When people work under the raised bed of our dump carrier, a steel prop holds it up. Please design the lug that carries the prop's lower pin. Two identical lugs stand one on each side of the prop.

They stand on the front face of a box beam, 400 mm high, with corners of 15 mm radius. The pin's axis is 80 ahead of that face and 70 below the beam's top. The pin is 35 in diameter, and its head and washer, both 49 across, bear on the outer faces of the lugs. The prop is 30 thick, and the lugs' inner faces are 31.6 apart.

With the bed's weight and the cylinders pulling down at their relief pressure, the prop pushes with up to 170 kN, almost straight down, shared by both lugs. The place is wet and muddy. Yearly need: 20.

Each lug takes 85 kN at 80 mm from the beam, which is 6.8 kN m at its foot. A laser-cut plate of S355, 12 mm thick and welded to the beam, does this with a foot 140 mm high: 6.8 kN m over 12 × 140² / 6 gives 173 MPa, about half of yield.

The foot reaches from 50 mm above the pin to 90 below. Its upper end so stays 20 mm under the beam's top, on the flat face and clear of the 15 mm corner, where a weld would have a gap to fill.

Round the pin the outline has a 45 mm radius, which gives the 49 mm head and washer a full seat. Straight flanks run from there to the foot. The hole is 35.6 mm, so the pin still enters both lugs after welding has moved them a little.

CAD program (build123d, mm):

```python
"""Prop lug. The origin is on the pin's axis, midway through the plate; x points ahead, away from the beam, and z up.
TIE_X (the beam's middle) and PROP_AT (the pin) are places on the whole machine."""

import math
from build123d import *

PLATE = 12
RAIL = (150, 400, 10)
TIE_X = -2520
PROP_AT = (-2365, 1080)
PROP_R = (45, 35)
PROP_LUG = 70
GATE_PIN_D = 35
GATE_POST_BORE = GATE_PIN_D + 0.6
WAY = {"x": (1, 0, 0), "y": (0, 1, 0), "z": (0, 0, 1)}


def across(axis, at):
    return {"x": Plane.YZ.offset(at), "y": Plane.XZ.offset(-at), "z": Plane.XY.offset(at)}[axis]


def both(size):
    return (-size / 2, size / 2)


def span(pair):
    return pair[1] - pair[0]


def polar(r, degrees, centre=(0, 0)):
    return (centre[0] + r * math.cos(math.radians(degrees)), centre[1] + r * math.sin(math.radians(degrees)))


def heading(p, q):
    return math.degrees(math.atan2(q[1] - p[1], q[0] - p[0]))


def tangents(circles):
    """For circles (u, v, r) in anticlockwise order: the outward direction of the tangent from each to the next."""
    return [heading(a, b) - math.degrees(math.acos((a[2] - b[2]) / math.dist(a[:2], b[:2]))) for a, b in zip(circles, circles[1:] + circles[:1])]


def outline(points):
    with BuildSketch() as sketch:
        Polygon(*[p[:2] for p in points], align=None)
        for p in points:
            if len(p) > 2 and p[2]:
                fillet(sketch.vertices().sort_by_distance((p[0], p[1], 0))[0], p[2])
    return sketch.sketch


def wrap(circles):
    """The outline of a band drawn round circles (u, v, r); r = 0 is a corner."""
    out = tangents(circles)
    with BuildSketch() as sketch:
        with BuildLine():
            for k, (a, b) in enumerate(zip(circles, circles[1:] + circles[:1])):
                Line(polar(a[2], out[k], a), polar(b[2], out[k], b))
                if a[2]:
                    CenterArc(a[:2], a[2], out[k - 1], (out[k] - out[k - 1]) % 360)
        make_face()
    return sketch.sketch


def discs(d, centres):
    with BuildSketch() as sketch:
        with Locations(*centres):
            Circle(d / 2)
    return sketch.sketch


def slab(axis, ends, shape, mode=Mode.ADD):
    """Extrudes a sketch, or the outline through a list of points, between two places on the axis."""
    sketch = outline(shape) if isinstance(shape, list) else shape
    extrude(across(axis, ends[0]) * sketch, amount=span(ends), dir=WAY[axis], mode=mode)


def holes(axis, ends, d, centres=((0, 0),)):
    slab(axis, ends, discs(d, centres), Mode.SUBTRACT)


with BuildPart() as lug:
    x = TIE_X + RAIL[0] / 2 - PROP_AT[0]
    slab("y", both(PLATE), wrap([(0, 0, PROP_R[0]), (x, PROP_LUG - 20, 0), (x, -PROP_LUG - 20, 0)]))
    holes("y", both(PLATE), GATE_POST_BORE)

result = lug.part
```
